The column lifts a painting arm's swivel off its floor plate and houses the swivel motor. Heights are in mm above the plate.

- Top: a flange at 679, bored 92. Its screw heads hang below it, as near as 65 to the axis, measured square to the rear face.
- Inside: a reducer 90 round down to 657, then a 60 square motor down to 505, its plug reaching 44 from the axis.
- Rear face: power socket at 120 (51 barrel, M5 screws on a 56 square); four M12 × 1 air unions at 180, 22 apart; M20 × 1.5 socket at 235, 25 off centre; M32 × 1.5 gland at 365; M5 clip at 435; M25 × 1.5 valve at 615.
- An M4 earth screw inside, reachable through the power socket's opening.

The arm bends the column with 230 N m and twists it with 100 N m. Solvent mist outside, slight air pressure inside. Thirty a year.

Five kinds of fitting have to seal on one face, so a square tube beats a round one: every flange and gland gets a flat seat.

The reducer needs 90 mm and the flange's screw heads start 65 mm from the axis. A 110 mm tube with 5 mm walls is 100 mm wide inside and 55 mm to its face outside, which leaves 10 mm for a weld and a hex key.

Strength doesn't set the size. At the 52 mm socket opening, the weakest section, 230 N m gives about 230,000 / 44,000 = 5.2 MPa.

S235 welds easily to plate and flange. The tube is sawn to 679 mm, then its rear face is milled and tapped in one set-up. The 5 mm wall gives three full turns of a 1.5 mm pitch, enough for fittings that carry little load. The M4 earth thread is in the opposite wall, level with the socket opening, so a long key reaches it.

CAD program (build123d, mm):

```python
"""Column. z = 0 is the underside of the 15 mm floor plate, so heights here are 15 more than in the brief."""

from collections import namedtuple
from build123d import *

def grid(xs, ys):
    return [(x, y) for x in xs for y in ys]


FOOT_THICK = 15
COLUMN, COLUMN_WALL, COLUMN_CORNER, COLUMN_TOP = 110, 5, 10, 694
SOCKET_Z = 135
SOCKET_HOLE = 52
SOCKET_SCREWS = grid((-28, 28), (-28, 28))
SIGNAL_AT = (25, 250)
SIGNAL_THREAD = 20
INLET_Z = 195
INLETS_X = (-33, -11, 11, 33)
INLET_THREAD = 12
OUTLET_Z, SUPPLY_Z, COLUMN_CLIP_Z = 630, 380, 450
Conduit = namedtuple("Conduit", "d thread bore flats bend rise reach")
NW17, NW29 = Conduit(21.2, 25, 18, 30, 26, 34, 50), Conduit(34.5, 32, 27, 41, 35, 43, 60)
COLUMN_FACE = Pos(0, COLUMN / 2, 0) * Rot(90, 180, 0)  # y up the column, z out of its rear face
COLUMN_EARTH = COLUMN_FACE * Pos(0, SOCKET_Z, COLUMN_WALL - COLUMN) * Rot(0, 0, -90)  # reached through the socket's hole
COLUMN_CLIP = COLUMN_FACE * Pos(0, COLUMN_CLIP_Z, 0) * Rot(0, 0, -90)
UNDER_TOP = (Align.CENTER, Align.CENTER, Align.MAX)


def plain_holes(places, d, depth):
    with Locations(*places):
        Cylinder(d / 2, depth, align=UNDER_TOP, mode=Mode.SUBTRACT)


with BuildPart() as column:
    with BuildSketch(Plane.XY.offset(FOOT_THICK)):
        RectangleRounded(COLUMN, COLUMN, COLUMN_CORNER)
        offset(amount=-COLUMN_WALL, mode=Mode.SUBTRACT)
    extrude(amount=COLUMN_TOP - FOOT_THICK)
    plain_holes([COLUMN_FACE * Pos(0, SOCKET_Z)], SOCKET_HOLE, COLUMN_WALL)
    plain_holes([COLUMN_FACE * Pos(x, SOCKET_Z + y) for x, y in SOCKET_SCREWS], 5, COLUMN_WALL)
    plain_holes([COLUMN_FACE * Pos(*SIGNAL_AT)], SIGNAL_THREAD, COLUMN_WALL)
    plain_holes([COLUMN_FACE * Pos(x, INLET_Z) for x in INLETS_X], INLET_THREAD, COLUMN_WALL)
    plain_holes([COLUMN_FACE * Pos(0, SUPPLY_Z)], NW29.thread, COLUMN_WALL)
    plain_holes([COLUMN_FACE * Pos(0, OUTLET_Z)], NW17.thread, COLUMN_WALL)
    plain_holes([COLUMN_CLIP], 5, COLUMN_WALL)
    plain_holes([COLUMN_EARTH], 4, COLUMN_WALL)

result = column.part
```
